- Grips a wing along the side of an aluminium barrel from below, so that a stop block on top stays in place.
- Datum: the barrel's centre plane for y, its mounting face for z; x from the block's middle.
- Wing: underside rises outward at 45°, from y 16.5, z 33 to y 20, z 36.5. Its edge is at y 20.
- Barrel below the wing: a shoulder at z 30.5, out to y 21.8.
- Block, 20 long and 60 wide: a pad rests on the wing's flat top at z 38.3, out to y 20.3. From there the underside is flat at z 39.3 out to y 26, then a face slopes down at 30° to y 29.6.
- Blow on the stop block: up to 3,400 N along x, toward the barrel's end. The end cap there, out to y 26.5 and up to z 39.5, stands against the end faces of jaw and block.
- Screws: M5 from above at x ±5, y 24.5, ends at z 32.5, tightened to 3.5 N m, about 3,500 N each.
- It must fit on either side of the barrel and let go when the screws are slackened.
- 12,000 a year.

Two screws pull up with 7,000 N. The 45° wing turns part of that outward, so the jaw needs a second slope to lean on. Its outer top runs at 30° against the block's matching face, which pushes it back in. Without friction, the wing then gets 7,000 / 1.93 = 3,600 N square to its face.

The grip alone doesn't hold the block against the 3,400 N blow. The block's pad presses on the wing's top with 3,600 × cos 45° = 2,550 N, so at a friction of 0.15 the two sides hold 2 × 0.15 × (3,600 + 2,550) = 1,850 N. The end cap takes the rest, so the jaw is as long as the block and must be clamped with its end face against the cap.

Between the two slopes the jaw's top is at z 38.8, 0.5 mm below the block. It touches only where it should, and the screws' pull always reaches the wing.

The tip starts at y 18 and is 2 mm high there, thickening outward. The underside at z 32.5 clears the barrel's shoulder by 2 mm. That leaves 6.3 mm of M5 thread, 1.3 diameters, so I choose 7075-T6 for thread and tip.

The section is constant over the 20 mm length. An extrusion, sawn, drilled and tapped, suits 12,000 a year, and the symmetrical screw holes let one jaw fit both sides.

The part in build123d (millimetres):

```python
"""Clamp jaw."""

from collections import namedtuple
from math import radians, tan
from build123d import *

WING_Y = 20
WING_EDGE_Z = 36.5
BLOCK_L = 20
BLOCK_W = 60
ARCH_Z = 39.3
HEEL_Y, HEEL_SLOPE = (26, 29.6), 30  # the slope meets the jaw's thrust squarely; the screws take 3.5 N m
JAW_Z, JAW_TIP_Y, JAW_BACK_Y = (32.5, 38.8), 18, 20.7
BLOCK_SCREW_PITCH = 10
BLOCK_SCREW_Y = 24.5
UP = (0, 0, 1)
ON_BASE = (Align.CENTER, Align.CENTER, Align.MIN)
SIDES = (1, -1)
DRILL_POINT = 140
Drilling = namedtuple("Drilling", "name at along d depth kind thread mouth cone", defaults=("drill", None, 0, 90))


def tapped(name, at, along, d, pitch, depth):
    return Drilling(name, at, along, round(d - pitch, 1), depth + 2 * pitch, thread=(d, pitch, depth), mouth=d + 0.4)


def drill(holes):
    """Cuts the holes from the part that is being built."""
    for hole in holes:
        radius = hole.d / 2
        with Locations(Plane(hole.at, z_dir=hole.along)):
            Cylinder(radius, hole.depth, align=ON_BASE, mode=Mode.SUBTRACT)
            if hole.kind != "flat":
                with Locations((0, 0, hole.depth)):
                    Cone(radius, 0, radius / tan(radians(DRILL_POINT / 2)), align=ON_BASE, mode=Mode.SUBTRACT)
            if hole.thread:
                Cylinder(hole.thread[0] / 2, hole.thread[2], align=ON_BASE, mode=Mode.SUBTRACT)
            if hole.mouth:
                Cone(hole.mouth / 2, 0, hole.mouth / 2 / tan(radians(hole.cone / 2)), align=ON_BASE, mode=Mode.SUBTRACT)


def outline(corners):
    """A sketch through the corners (u, v) or (u, v, radius)."""
    points = [c[:2] for c in corners]
    clockwise = sum(a[0] * b[1] - b[0] * a[1] for a, b in zip(points, points[1:] + points[:1])) < 0
    with BuildSketch() as sketch:
        Polygon(*(points[::-1] if clockwise else points), align=None)
        for u, v, radius in (c for c in corners if len(c) == 3):
            fillet(sketch.vertices().sort_by_distance((u, v, 0))[0], radius)
    return sketch.sketch


def under_wing(y):
    return WING_EDGE_Z - (WING_Y - y)


def on_heel(y):
    return ARCH_Z - (y - HEEL_Y[0]) * tan(radians(HEEL_SLOPE))


BLOCK_SCREWS = [(end * BLOCK_SCREW_PITCH / 2, side * BLOCK_SCREW_Y) for side in SIDES for end in SIDES]


def jaw_section():
    end, shoulder = BLOCK_W / 2, HEEL_Y[0] + (ARCH_Z - JAW_Z[1]) / tan(radians(HEEL_SLOPE))
    return outline([(JAW_TIP_Y, JAW_Z[0], 0.5), (end, JAW_Z[0], 1.5), (end, on_heel(end), 1),
                    (shoulder, JAW_Z[1], 0.6), (JAW_BACK_Y, JAW_Z[1], 0.6), (JAW_BACK_Y, under_wing(JAW_BACK_Y)),
                    (JAW_TIP_Y, under_wing(JAW_TIP_Y), 0.5)])


JAW_HOLES = [tapped("jaw screw", (x, y, JAW_Z[0]), UP, 5, 0.8, JAW_Z[1] - JAW_Z[0]) for x, y in BLOCK_SCREWS if y > 0]

section = Plane.YZ * jaw_section()
with BuildPart() as jaw:
    extrude(section, BLOCK_L / 2, both=True)
    drill(JAW_HOLES)

result = jaw.part
```
